A technician pulls a hot-swap power supply out of its rack by this part, which must fold away when not in use.

- Pivot axis: crosswise, 8.7 mm ahead of the module's face and 19 mm above its underside.
- Supports: two ears, inner faces 74.4 mm apart, with a 0.5 mm friction washer inside each. The pivot rivets have 3 mm tails, to be flared flush on the inside.
- Pull: 100 N at the middle, straight ahead, when raised about 90°.
- Finger room when raised: 18 mm to a mains inlet that stands 3 mm out of the face.
- Folded: clear of the inlet's opening, which starts 6.8 mm above the underside, and not below the underside.
- Stops: a lug on each ear, 1 to 3.6 mm ahead of the face, top 13.9 mm above the underside, reaching 2.5 mm inward from the ear's inner face. It must stop both ends of the swing.
- Quantity: 100,000 a year.

The pull bends the bar across a span of 71.4 mm between the arms: 100 N x 71.4 / 4 = 1,785 N·mm. A strip 9.5 x 2 mm has a section modulus of 6.33 mm³, which gives 282 MPa. S355 steel yields at 355, so it holds; ordinary soft sheet would not.

The handle is one U, stamped and bent in a progressive die, then tumbled so that no edge cuts the fingers, and zinc plated.

The bar's outer face is 17.5 mm from the pivot. Folded, it lies 1.5 to 3.5 mm above the underside, below the inlet's opening. Raised, it leaves 21 mm of finger room to the inlet.

Each arm runs on 6.6 mm past the pivot as a horn. The arm itself meets the ear's lug when folded and the horn meets it when raised, so one lug serves both ends. The 3.1 mm rivet holes are countersunk on the inside, where the tails are flared flush.

CAD program (OpenSCAD, mm):

```openscad
// Handle. About its pivot axis, hanging down.

$fn = 96;

W = 76;
T = 0.8; // sheet
INSIDE = W / 2 - T;
CSK_DEPTH = 0.55; // of the countersinks in the arms
RIVET_HOLE = 3.1;
HANDLE_T = 2;
HANDLE_B = 9.5;
HANDLE_R = 1.6;
HANDLE_DROP = 17.5;
HORN = 6.6;
WASHER_T = 0.5;
ARM_X = INSIDE - WASHER_T; // outer face of an arm

half = HANDLE_B / 2;
height = HANDLE_DROP + HORN;
eps = 0.01;

// Upright rectangle on the x axis, its two bottom corners rounded
module round_bottom(width, r) {
    hull() {
        for (side = [-1, 1])
            translate([side * (width / 2 - r), r]) circle(r);
        translate([-width / 2, r]) square([width, height - r]);
    }
}

module opening() {
    translate([0, HANDLE_T - HANDLE_DROP])
        round_bottom(2 * (ARM_X - HANDLE_T), HANDLE_R);
}

// Drawn with y to the right and z up
module side_view() {
    back = half - 0.8; // height of the back corner
    slope = atan2(HORN - back, HANDLE_B - 2.5);
    r_back = 3;
    r_top = 0.5;

    hull() {
        translate([-half, -HANDLE_DROP]) square([HANDLE_B, HANDLE_DROP]);
        translate([-half + r_back, back + r_back * tan(slope) - r_back / cos(slope)])
            circle(r_back);
        translate([half - 2.5 + r_top * tan(slope / 2), HORN - r_top]) circle(r_top);
        translate([half - r_top, HORN - r_top]) circle(r_top);
    }
}

// Countersunk hole, going up from z = 0
module rivet_hole() {
    translate([0, 0, -eps])
        cylinder(h = HANDLE_T + 2 * eps, d = RIVET_HOLE);
    translate([0, 0, -eps])
        cylinder(
            h = CSK_DEPTH + 2 * eps,
            r1 = RIVET_HOLE / 2 + CSK_DEPTH + eps,
            r2 = RIVET_HOLE / 2 - eps
        );
}

module handle() {
    difference() {
        intersection() {
            rotate([90, 0, 0])
                linear_extrude(HANDLE_B, center = true)
                    difference() {
                        translate([0, -HANDLE_DROP])
                            round_bottom(2 * ARM_X, HANDLE_R + HANDLE_T);
                        opening();
                    }
            rotate([90, 0, 90])
                linear_extrude(W, center = true)
                    side_view();
        }
        for (side = [-1, 1])
            translate([side * (ARM_X - HANDLE_T), 0, 0])
                rotate([0, side * 90, 0])
                    rivet_hole();
    }
}

handle();
```
